This slide carries the gearbox and motor of a portable drilling machine up and down its column. Measure x from the centre, y forward from the guide's running face, z from the slide's lower end.

The guide is a 60° dovetail, 46 mm wide at y 0, between strips 12 mm thick and 414 long. The stroke is 255 mm from the guide's foot. A 15 mm wide rack has its back at y -8.55, with M6 threads at z 64, 135 and 208. The gearbox has a round collar, 65 mm across, at y 105, z 27 to 54.9, under a neck of 68, and two ears at z 221 with M8 bolts at x ±41, y 18. It must come out for service. A coolant socket of 11 mm passes upward at x 14, y 46.

A 6 mm pin at z 170 also ties the rack to the slide. An M8 screw in the slide's back, at x 17, z 118.5, is the upper stop. The gib strip, on the +x side, has screws at x 35.5 that a key must reach through the slide. A 6 mm coolant hose passes through to the front at x 14, z 88, and a 7 mm motor cable at x -14, z 248. Clips hold them at the back, with M3 screws at x 22, z 56 for the hose and at x -22, z 120 and 212 for the cable. Two M5 screws at x ±38, z 312 hold a cover in front.

At the collar's axis the cutter pushes up with 2.5 kN and twists with up to 150 N m. Expect chips and coolant. Yearly need: 2,000.

The thrust acts 127 mm ahead of the rack's pitch line, so the slide has to carry 2.5 x 127 = 318 N m into its dovetail. At the top of the stroke 414 - 255 = 159 mm of it is still guided.

A back plate 13 mm thick, and 10 above the ears, bears on the guide. Two ribs at its edges, about 9 mm wide, sweep forward with a radius of 60 mm into the arm that holds the collar. Such thick sections would be porous as a pressure die casting, so it is A356 from a gravity die. A core from below forms the collar's bore and hollows out the arm and the plate's foot, which is 24 mm deep there and keeps walls of 6 mm in front and behind.

The ring round the collar is 14.5 mm thick, and about 9 toward the hollow of the arm, with a 2 mm slit that one M6 screw closes. That screw and the two ear bolts hold the gearbox, so it can come out for service. The ears stand 96 mm from the spindle's axis and take 150 / (2 x 0.096) = 780 N each, on M8 threads 20 mm deep.

The ring's top stays as cast. With its draft it rises to z 54 + 34 x tan 1° = 54.6 under the back of the gearbox's neck, which begins at 54.9. A casting can be out by more than this 0.3 mm over the 167 mm up to the ears, and the neck would then keep the ears off their seats. So the bore must be opened out to 70 mm from z 53 upward, which the program doesn't have yet.

The rack lies in a 15.1 mm groove. The dovetail is cut first and is the datum for the rest, so that the spindle stands parallel to the stroke.

The part in CadQuery (millimetres):

```python
"""Slide. Here y runs backward: the guide's running face is y = 40, and the slide's lower end is z = 150."""

import math
import cadquery as cq

Y = cq.Vector(0, 1, 0)
Z = cq.Vector(0, 0, 1)
SIDES = (1, -1)
PITCH = {3: 0.5, 4: 0.7, 5: 0.8, 6: 1, 8: 1.25, 10: 1.5}  # ISO 261 coarse
CLEAR = {3: 3.4, 4: 4.5, 5: 5.5, 6: 6.6, 8: 9}  # ISO 273 medium
DRAFT = 1
LEAN = math.tan(math.radians(DRAFT))
CAST_STOCK = 2  # on the machined faces of frame and slide
MAGNET_H = 56
FRAME_FRONT = 40
BAND_X = 50
STOP_X = 17
STOP_LUG_Z = 436
STRIP_T = 12
DOVETAIL_X = 23
DOVETAIL_ANGLE = 60
DOVETAIL_SLOPE = 1 / math.tan(math.radians(DOVETAIL_ANGLE))
STRIP_SCREW_X = 35.5
FEED_Y = 73
FEED_MODULE = 1.5
FEED_TEETH = 14
FEED_SHIFT = 0.3
FEED_DOWN, FEED_UP = -94, 161
RACK_W = 15
RACK_Y = FEED_Y - FEED_MODULE * (FEED_TEETH / 2 + FEED_SHIFT - 1) - RACK_W
RACK_SCREW_Z = (214, 285, 358)
RACK_PIN_Z = 320
RACK_PIN_D = 6
SPINDLE_Y = -65
SLIDE_LOW, SLIDE_TOP = MAGNET_H - FEED_DOWN, 522
SLIDE_FACE, WEB_FACE, RIB_FACE, RIB_X, RIB_R, SLIDE_EDGE = 30, 27, 16, 41, 60, 3
SLIDE_BACK = FRAME_FRONT + STRIP_T - 0.5
TAIL_X, RACK_GROOVE = DOVETAIL_X + (SLIDE_BACK - FRAME_FRONT - 1) * DOVETAIL_SLOPE, RACK_W + 0.1
RING_LOW, RING_TOP, RING_R, COLLAR_D = 177, 204, 47, 65
LUG_FRONT, CLAMP_X, CLAMP_Z, CLAMP_SINK, CLAMP_THREAD, SLIT_W = -98, -40, (RING_LOW + RING_TOP) / 2, 7, 17, 2
EAR_X = 41
EAR_Y = 22
EAR_BOSS_LOW = 335
EAR_THREAD = 20
STOP_SCREW_Z, STOP_THREAD = STOP_LUG_Z - FEED_UP - 6.5, 14
GIB_KEY_Z, GIB_KEY_D = 235, 8  # through this hole the key reaches the gib's screws behind the slide
PIPE_X = 14
PIPE_Y = -6
SOCKET_D = 11
SOCKET_FLANGE = (14, 2)
HOSE_SLOT_Z = 238
CABLE_SLOT_X = -14
CABLE_SLOT_Z = 398
SLIDE_SLOTS, SLIDE_SLOT_W = ((PIPE_X, HOSE_SLOT_Z, 32), (CABLE_SLOT_X, CABLE_SLOT_Z, 46)), 10
CLIP_REACH = 8
CLIP_THREAD = 7
HOSE_CLIP_AT = (PIPE_X + CLIP_REACH, SLIDE_BACK, 206)
CABLE_CLIPS_AT = [(CABLE_SLOT_X - CLIP_REACH, SLIDE_BACK, z) for z in (270, 362)]
COVER_SCREW_X, COVER_SCREW_Z = 38, 462
DRIVE_Z = 371


def post(d, at, length, way=Z):
    """A cylinder that starts at a point."""
    return cq.Workplane(obj=cq.Solid.makeCylinder(d / 2, length, cq.Vector(at), way))


def boss(d, at, length, way=Z, draft=DRAFT):
    """A drafted cylinder, d across where it starts."""
    end = d / 2 - length * math.tan(math.radians(draft))
    return cq.Workplane(obj=cq.Solid.makeCone(d / 2, end, length, cq.Vector(at), way))


def tapped(d, at, depth, way):
    """A blind thread, its tap drill three pitches deeper."""
    return post(d, at, depth, way).union(post(d - PITCH[d], at, depth + 3 * PITCH[d], way))


def block(xs, ys, zs):
    middle = (sum(xs) / 2, sum(ys) / 2, sum(zs) / 2)
    return cq.Workplane("XY", origin=middle).box(abs(xs[1] - xs[0]), abs(ys[1] - ys[0]), abs(zs[1] - zs[0]))


def drafted_block(xs, y, zs, length, draft):
    """A block that runs forward from y and narrows by its draft."""
    w, h = xs[1] - xs[0], zs[1] - zs[0]
    loss = 2 * length * math.tan(math.radians(draft))
    return (
        cq.Workplane("XZ", origin=(sum(xs) / 2, y, sum(zs) / 2))
        .rect(w, h)
        .workplane(offset=length)
        .rect(w - loss, h - loss)
        .loft(ruled=True)
    )


def arm_cores():
    """One side core forms the collar's bore and the pockets under arm and apron."""
    cores = boss(COLLAR_D - CAST_STOCK, (0, SPINDLE_Y, RING_LOW - 5), RING_TOP - RING_LOW + 7, draft=2 * DRAFT)
    for low, top, front, back in ((SLIDE_LOW - 5, RING_LOW + 12, RIB_FACE + 6, FRAME_FRONT - 6), (RING_LOW - 5, RING_LOW + 17, -24, 8)):
        pocket = (
            cq.Workplane("XY", origin=(0, (front + back) / 2, low))
            .placeSketch(cq.Sketch().rect(76, back - front).vertices().fillet(5))
            .extrude(top - low, taper=2 * DRAFT)
            .faces(">Z").edges().fillet(3)
        )
        cores = cores.union(pocket)
    return cores.cut(boss(SOCKET_FLANGE[0] + 3, (PIPE_X, PIPE_Y, RING_LOW), RING_TOP - RING_LOW, draft=-2 * DRAFT))


def is_rim(edge):
    """Leaves out the straight edges across the slide and the upright ones of the arm."""
    if edge.geomType() != "LINE":
        return True
    box = edge.BoundingBox()
    return box.xlen < RIB_X and not (box.zlen > 10 and edge.Center().y < 1)


def slide_casting():
    """Its die parts behind the plate; everything ahead of that is drafted."""
    parting, nose, low, top, ledge = FRAME_FRONT + CAST_STOCK, SPINDLE_Y - RING_R - 1, SLIDE_LOW - CAST_STOCK, SLIDE_TOP + CAST_STOCK, DRIVE_Z + CAST_STOCK
    upper, lower = (lambda y: (y, RING_TOP + (y - SPINDLE_Y) * LEAN)), (lambda y: (y, RING_LOW - (y - SPINDLE_Y) * LEAN))
    flank = lambda s, y: (s * (BAND_X - (parting - y) * LEAN), y)
    nearest = cq.selectors.NearestToPointSelector

    # between the ribs
    floor = upper(WEB_FACE)[1]
    bay = drafted_block((-RIB_X, RIB_X), WEB_FACE, (floor, top), 100, -DRAFT).faces(">Y").edges().fillet(3)

    inner = 2 * EAR_X - BAND_X
    ear = drafted_block((inner, BAND_X), parting, (EAR_BOSS_LOW, ledge), parting - EAR_Y + BAND_X - EAR_X, DRAFT)
    ear = ear.faces("<Y").edges("|Z").fillet(8)
    ear = ear.faces("<Z").edges("not >Y").fillet(SLIDE_EDGE - 1)

    side = (
        cq.Workplane("YZ", origin=(-BAND_X - 1, 0, 0))
        .polyline([
            (parting, low), (parting, top), (SLIDE_FACE, top - 0.5), (SLIDE_FACE, ledge - 0.5), (RIB_FACE, ledge - 1), upper(RIB_FACE),
            upper(nose), lower(nose), lower(RIB_FACE), (RIB_FACE, low + 0.7),
        ])
        .close()
        .extrude(2 * (BAND_X + 1))
    )
    for corner, r in (((SLIDE_FACE, ledge - 0.5), 2), (upper(RIB_FACE), RIB_R), (lower(RIB_FACE), 6)):
        side = side.edges(nearest((0, *corner))).fillet(r)

    notch = (-math.sqrt(RING_R**2 - (LUG_FRONT - SPINDLE_Y) ** 2), LUG_FRONT)
    plan = (
        cq.Workplane("XY", origin=(0, 0, low))
        .moveTo(*flank(-1, parting))
        .lineTo(*flank(-1, LUG_FRONT))
        .lineTo(*notch)
        .threePointArc((0, SPINDLE_Y - RING_R), (RING_R, SPINDLE_Y))
        .lineTo(*flank(1, 0))
        .lineTo(*flank(1, parting))
        .close()
        .extrude(top - low)
    )
    for corner, r in ((flank(-1, LUG_FRONT), SLIDE_EDGE + 0.5), (notch, 2 * SLIDE_EDGE)):
        plan = plan.edges(nearest((*corner, (low + top) / 2))).fillet(r)

    casting = side.intersect(plan)
    casting = (
        casting.edges(cq.selectors.BoxSelector((-BAND_X - 10, nose, SLIDE_LOW), (BAND_X + 10, RIB_FACE + 1, DRIVE_Z)))
        .filter(is_rim)
        .fillet(SLIDE_EDGE)
    )
    tail = TAIL_X + CAST_STOCK
    return (
        casting.cut(bay)
        .union(ear)
        .union(ear.mirror("YZ"))
        .union(block((-tail, tail), (parting, SLIDE_BACK + CAST_STOCK), (low, top)))
        .cut(arm_cores())
    )


half = [(BAND_X, SPINDLE_Y - RING_R - 1), (BAND_X, FRAME_FRONT), (DOVETAIL_X, FRAME_FRONT), (TAIL_X, SLIDE_BACK - 1), (TAIL_X, SLIDE_BACK), (RACK_GROOVE / 2, SLIDE_BACK), (RACK_GROOVE / 2, RACK_Y)]
machined = (
    cq.Workplane("XY", origin=(0, 0, SLIDE_LOW))
    .polyline(half + [(-x, y) for x, y in half[::-1]])
    .close()
    .extrude(SLIDE_TOP - SLIDE_LOW)
)
slide = slide_casting().intersect(machined)
slide = slide.cut(block((-BAND_X, BAND_X), (0, SLIDE_FACE), (DRIVE_Z, SLIDE_TOP)))
for s in SIDES:
    slide = slide.cut(tapped(8, (s * EAR_X, EAR_Y, DRIVE_Z), EAR_THREAD, -Z))
    slide = slide.cut(post(5, (s * COVER_SCREW_X, SLIDE_FACE, COVER_SCREW_Z), FRAME_FRONT - SLIDE_FACE, Y))
for z in RACK_SCREW_Z:
    slide = slide.cut(post(CLEAR[6], (0, WEB_FACE, z), SLIDE_BACK - WEB_FACE, Y))
slide = slide.cut(post(RACK_PIN_D, (0, WEB_FACE, RACK_PIN_Z), SLIDE_BACK - WEB_FACE, Y))
slide = slide.cut(tapped(8, (STOP_X, SLIDE_BACK, STOP_SCREW_Z), STOP_THREAD, -Y))
slide = slide.cut(post(GIB_KEY_D, (STRIP_SCREW_X, FRAME_FRONT, GIB_KEY_Z), FRAME_FRONT - WEB_FACE + 1, -Y))

# Clamp for the gearcase's collar
slide = slide.cut(post(COLLAR_D, (0, SPINDLE_Y, SLIDE_LOW), RING_TOP - SLIDE_LOW + 2))
slide = slide.cut(block((-BAND_X, 0), (SPINDLE_Y - SLIT_W / 2, SPINDLE_Y + SLIT_W / 2), (SLIDE_LOW, RING_TOP + 2)))
slide = slide.cut(post(11, (CLAMP_X, LUG_FRONT - 5, CLAMP_Z), CLAMP_SINK + 5, Y))
slide = slide.cut(post(CLEAR[6], (CLAMP_X, LUG_FRONT, CLAMP_Z), SPINDLE_Y - LUG_FRONT, Y))
slide = slide.cut(tapped(6, (CLAMP_X, SPINDLE_Y, CLAMP_Z), CLAMP_THREAD, Y))

# Ways for the coolant and the motor cable
slide = slide.cut(post(SOCKET_D, (PIPE_X, PIPE_Y, RING_LOW), RING_TOP - RING_LOW + 2))
for x, z, length in SLIDE_SLOTS:
    slot = cq.Workplane("XZ", origin=(x, SLIDE_BACK, z)).slot2D(length, SLIDE_SLOT_W, 90).extrude(SLIDE_BACK - WEB_FACE)
    slide = slide.cut(slot)
for at in (HOSE_CLIP_AT, *CABLE_CLIPS_AT):
    slide = slide.cut(tapped(3, at, CLIP_THREAD, -Y))

result = slide
```
